- Guides an upright locking pin that an air cylinder pushes through a tongue on a pallet.
- Datum: shoulder of the cylinder's nose, on the pin's axis; heights go upward.
- Cylinder: nose thread M22 x 1.5, 22 mm long; the rod's lock nut is 16 mm across flats.
- Pin: 19.94 mm across, 170 mm long. Its lower end moves from 33 to 133 mm.
- Support: vertical face of a steel beam, 20 mm from the axis, from -122 to +78 mm, with 12 mm corner radii.
- Tongues: undersides at 206 and 285 mm.
- A proximity sensor lies at 213.5 mm; other steel must stay 18 mm below its axis.
- Worst load: 3,300 N on the pin at 290 mm, square to the beam's face, if the drive starts while locked.
- Dusty; 100 a year.

The pin needs a close bore in line with the cylinder's thread, on a body stiff enough to stand above the beam. I mill a 60 x 40 mm bar of S235, which can be welded straight to the beam's face.

It is 195 mm high, which ends it 18.5 mm under the sensor's axis. The top 70 mm are reamed to 20 mm. That leaves 0.06 mm of play, and even with the pin right out, 62 mm of it stays in this land. Below, the bore opens to 20.5 mm, so that only the land guides; the rod's nut passes through as well. The foot is threaded 26 mm deep for the cylinder's nose. A 7 mm side hole lets the space under the pin breathe.

Where the beam's flat face ends, 66 mm up, the load has a lever of 224 mm. 3,300 N gives 739 N m, or about 47 MPa across the bored section.

The part in FreeCAD (millimetres):

```python
"""Lock guide."""

import FreeCAD as App
import Part
from FreeCAD import Vector

VENT = 7
LOCK_PIN = 20

NOSE_THREAD = 22
NOSE_L = 22
LOCK_GUIDE_W = 60
LOCK_GUIDE_D = 40
LOCK_GUIDE_L = 195
LOCK_LAND = 70

guide = Part.makeBox(LOCK_GUIDE_W, LOCK_GUIDE_D, LOCK_GUIDE_L, Vector(-LOCK_GUIDE_W / 2, -LOCK_GUIDE_D / 2, 0))
guide = guide.cut(Part.makeCylinder(LOCK_PIN / 2, LOCK_GUIDE_L))
guide = guide.cut(Part.makeCylinder((LOCK_PIN + 0.5) / 2, LOCK_GUIDE_L - LOCK_LAND))
guide = guide.cut(Part.makeCylinder(NOSE_THREAD / 2, NOSE_L + 4))
guide = guide.cut(Part.makeCylinder(VENT / 2, LOCK_GUIDE_D, Vector(0, 0, 2 * NOSE_L), Vector(0, 1, 0)))

result = guide.removeSplitter()
Part.show(result)
```
